A strip punch is driven from above by a compact air cylinder. The part wanted here carries that cylinder on top of a post, and ties the post to a mast behind it.

Distances run backward from the post's front face; heights are from the post's top.
- Post: top face 40 mm wide and 25 mm deep, free to be tapped.
- Cylinder: ISO 21287, bore 32, 47 mm square, standing upright with its axis at 67. It has four through holes for M5 on a 32.5 mm square.
- Its rod is 12 mm across and points down. The M10 x 1.25 thread ends 26 mm below the cylinder's base, and must enter the punch slide, whose top is at -6, by about 10 mm.
- A nut on that thread reaches up to -1.
- Mast: 50 mm wide, front face at 99.
- Thrust 483 N, about 16 times a minute.
- Five a year.

Everything sits on one level, so a flat plate will do: 50 x 10 mm aluminium bar, sawn 99 mm long to fill the space from the post's front to the mast.

The thickness comes from the rod. With 10 mm under the cylinder, 26 - 10 - 6 = 10 mm of thread enters the slide. A 14 mm hole passes the 12 mm rod with 1 mm all round.

Four M5 threads take long screws down through the cylinder. Two 6.6 mm holes, 12.5 mm from the front, take M6 screws into the post. Two M4 threads in the rear edge hold the mast.

Bending is greatest at the post's screws. Even without help from the mast it is 483 N x 54.5 mm on 613 mm³, or 43 MPa, which 6061-T6 carries easily.

CAD program (build123d, mm):

```python
"""Cylinder saddle. The post's front face is y = 233, and its top z = 0; y runs backward."""

from build123d import *

LEFT, RIGHT = -1, 1
SIDES = (LEFT, RIGHT)
PITCH = {3: 0.5, 4: 0.7, 5: 0.8, 6: 1, 8: 1.25, 10: 1.5, 12: 1.75}
CLEAR = {3: 3.4, 4: 4.5, 5: 5.5, 6: 6.6, 8: 9, 10: 11}
DIAL_Y = 480
NEST_R = 180
POST_T = 25
POST_Y = 233
POST_SCREW = 10
POST_SCREWS = [(side * POST_SCREW, POST_Y + POST_T / 2) for side in SIDES]
STRIP_Y = DIAL_Y - NEST_R
DIE_BACK = 332
SADDLE_T = 10
CYLINDER_PITCH = 32.5
MAST_W = 50
MAST_SCREW = 14
X, Y, Z = Vector(1, 0, 0), Vector(0, 1, 0), Vector(0, 0, 1)
DOWN = (Align.CENTER, Align.CENTER, Align.MAX)


def seat(at, way=Z):
    """A place on a face, with z along its outward normal."""
    way = Vector(way)
    return Location(Plane(Vector(at), x_dir=X if abs(way.X) < 1e-9 else way.cross(Z).normalized(), z_dir=way))


def block(x, y, z, r=0, axis=Axis.Z, mode=Mode.ADD):
    """A box between the limits given, with its edges along one axis rounded."""
    box = Solid.make_box(x[1] - x[0], y[1] - y[0], z[1] - z[0], Plane((x[0], y[0], z[0])))
    add(box.fillet(r, box.edges().filter_by(axis)) if r else box, mode=mode)


def across(width, middle=0):
    return (middle - width / 2, middle + width / 2)


def holes(d, depth, points, way=Z):
    with Locations(*[seat(p, way) for p in points]):
        Cylinder(d / 2, depth, align=DOWN, mode=Mode.SUBTRACT)


def tapped(m, depth, points, way=Z, pitch=None):
    """Blind threads, drilled three pitches deeper."""
    pitch = pitch or PITCH[m]
    holes(m, depth, points, way)
    holes(round(m - pitch, 1), depth + 3 * pitch, points, way)


def mast_screws(y, z):
    return [(side * MAST_SCREW, y, z) for side in SIDES]


def cylinder_screws(z):
    return [(side * CYLINDER_PITCH / 2, STRIP_Y + way * CYLINDER_PITCH / 2, z) for side in SIDES for way in SIDES]


with BuildPart() as saddle:
    block(across(MAST_W), (POST_Y, DIE_BACK), (0, SADDLE_T))
    holes(14, SADDLE_T, [(0, STRIP_Y, SADDLE_T)])
    holes(5, SADDLE_T, cylinder_screws(SADDLE_T))
    holes(CLEAR[6], SADDLE_T, [(*p, SADDLE_T) for p in POST_SCREWS])
    tapped(4, 7, mast_screws(DIE_BACK, SADDLE_T / 2), Y)

result = saddle.part
```
